Housing for the small gear motor that swings a ball launcher's hopper. Make 200 a year.

Datum: motor shaft axis, and the top of the shelf that carries the housing.
- Motor: gearbox 12 by 10 mm and 9 mm long, 4 mm round boss, two M1.6 threads 9 mm apart along x. Below the gearbox hangs a can 15 mm long, 12 mm round with flats 10 mm apart, and its tags end 4 mm below the shelf's top. The shaft points up, and the gearbox face is at 23 mm. The motor goes in from below.
- A crank turns above, its underside at 26.5 mm. Its link pushes sideways, nearly along x, with 16 N at mid-swing, 38 mm up.
- A separate 2 mm floor plate closes the underside, with a well in it for the motor's tail and tags. Screws of 2.9 mm come up through it at (-20, -11), (24, -11), (4, 23) and (24, 23). The last two also pass through the shelf.
- The shelf lies under x = -2 to 29 and y = 16 to 28 only.
- A 2.5 mm lead enters from the rear at x = 14, 5 mm up.

The link's push is the hard part. 16 N acting 15 mm above the gearbox face makes 240 N mm. The push is nearly in line with the two M1.6 screws, so the gearbox tips about a short edge, 10.5 mm from the farther screw. That pulls this screw with about 23 N, and a steel screw of this size bears several hundred. But the push reverses as the crank turns, and plastic creeps under the small heads, so the screws can slacken. A cradle inside the box then holds the gearbox's lean to about 1 degree: 12.2 by 10.2 mm inside, which leaves 0.1 mm on each side, 11 mm deep, with walls of about 2 mm.

This cradle, thin walls and inner bosses come out in one piece by powder printing in PA12, with no tool.

The box measures 54 by 44 mm and its top is at 26 mm, 0.5 mm under the crank. The walls are 2 mm, thickened to 3 mm where the motor hangs. Recesses sink the M1.6 heads by 1.5 mm, clear of the crank. Four 7.5 mm bosses with 2.3 mm pilot holes take the tapping screws. A 3.6 mm notch in the rear wall admits the lead.

The model, in OpenSCAD:

```openscad
// Drive box. The motor shaft's axis stands at CRANK_AT, not at the origin; z = 0 is the top of the shelf.

$fn = 96;
eps = 0.01;

GLUE = 0.2;
BOX_X = [-45, 9];
BOX_Y = [-80, -36];
BOX_H = 26;
BOX_WALL = 2;
BOX_ROUND = 1;
BOX_CHAMFER = 0.5;
BOX_FRONT_SCREWS = [[-40, -75], [4, -75]];
BOX_REAR_SCREWS = [[-16, -41], [4, -41]];
CRANK_AT = [-20, -64];
N20_W = 12;
N20_H = 10;
N20_GEARS = 9;
N20_SCREWS = 9;
N20_SEAT = 3;  // thickness of the box's top at the motor's face
LEAD_NOTCH_X = -6;  // where its lead comes in
LEAD_Z = 5;
CLEAR_1_6 = 1.8;
PILOT_2_9 = 2.3;

CRADLE_H = N20_GEARS + 2;
CRADLE_Z = BOX_H - N20_SEAT - CRADLE_H;

// A block centred on x and y that stands on z = 0.
module block(x, y, h) {
    translate([-x / 2, -y / 2, 0]) cube([x, y, h]);
}

// A round hole down from the top of the box.
module bore(at, d, depth) {
    translate([at[0], at[1], BOX_H - depth]) cylinder(d = d, h = depth + eps);
}

// The rounded block of the box, with its top edge chamfered.
module box_body() {
    hull()
        for (x = [BOX_X[0] + BOX_ROUND, BOX_X[1] - BOX_ROUND],
             y = [BOX_Y[0] + BOX_ROUND, BOX_Y[1] - BOX_ROUND])
            translate([x, y, BOX_WALL]) {
                cylinder(r = BOX_ROUND, h = BOX_H - BOX_WALL - BOX_CHAMFER);
                cylinder(r = BOX_ROUND - BOX_CHAMFER, h = BOX_H - BOX_WALL);
            }
}

module box_cavity() {
    inset = BOX_WALL + BOX_ROUND;
    hull()
        for (x = [BOX_X[0] + inset, BOX_X[1] - inset],
             y = [BOX_Y[0] + inset, BOX_Y[1] - inset])
            translate([x, y, 0]) cylinder(r = BOX_ROUND, h = BOX_H - BOX_WALL);
}

// The gearbox's pocket, with a chamfered mouth.
module gearbox_pocket() {
    w = N20_W + GLUE;
    h = N20_H + GLUE;
    lead_in = 0.5 + eps;
    mouth = [w + 2 * lead_in, h + 2 * lead_in];
    translate([CRANK_AT[0], CRANK_AT[1], CRADLE_Z - eps]) {
        block(w, h, CRADLE_H + eps);
        linear_extrude(lead_in, scale = [w / mouth[0], h / mouth[1]])
            square(mouth, center = true);
    }
}

difference() {
    union() {
        difference() {
            box_body();
            box_cavity();
        }
        translate([CRANK_AT[0], CRANK_AT[1], BOX_H - N20_SEAT])
            cylinder(d = 20, h = N20_SEAT - 1);
        // a cradle round the gearbox limits its lean if the screws slacken
        translate([CRANK_AT[0], CRANK_AT[1], CRADLE_Z])
            block(N20_W + 2 * BOX_WALL, N20_H + 2 * BOX_WALL, CRADLE_H);
        for (at = concat(BOX_FRONT_SCREWS, BOX_REAR_SCREWS))
            translate([at[0], at[1], BOX_WALL])
                cylinder(d = 7.5, h = BOX_H - BOX_WALL - 1);
    }

    gearbox_pocket();
    bore(CRANK_AT, 4.2, N20_SEAT + eps);
    for (side = [-1, 1]) {
        at = [CRANK_AT[0] + side * N20_SCREWS / 2, CRANK_AT[1]];
        bore(at, CLEAR_1_6, N20_SEAT + eps);
        bore(at, 3.5, N20_SEAT / 2);
    }
    for (at = concat(BOX_FRONT_SCREWS, BOX_REAR_SCREWS))
        translate([at[0], at[1], BOX_WALL - eps])
            cylinder(d = PILOT_2_9, h = 10 + eps);
    // for the motor's lead
    translate([LEAD_NOTCH_X - 1.8, BOX_Y[1] - BOX_WALL - eps, 0])
        cube([3.6, BOX_WALL + 2 * eps, LEAD_Z + 2]);
}
```
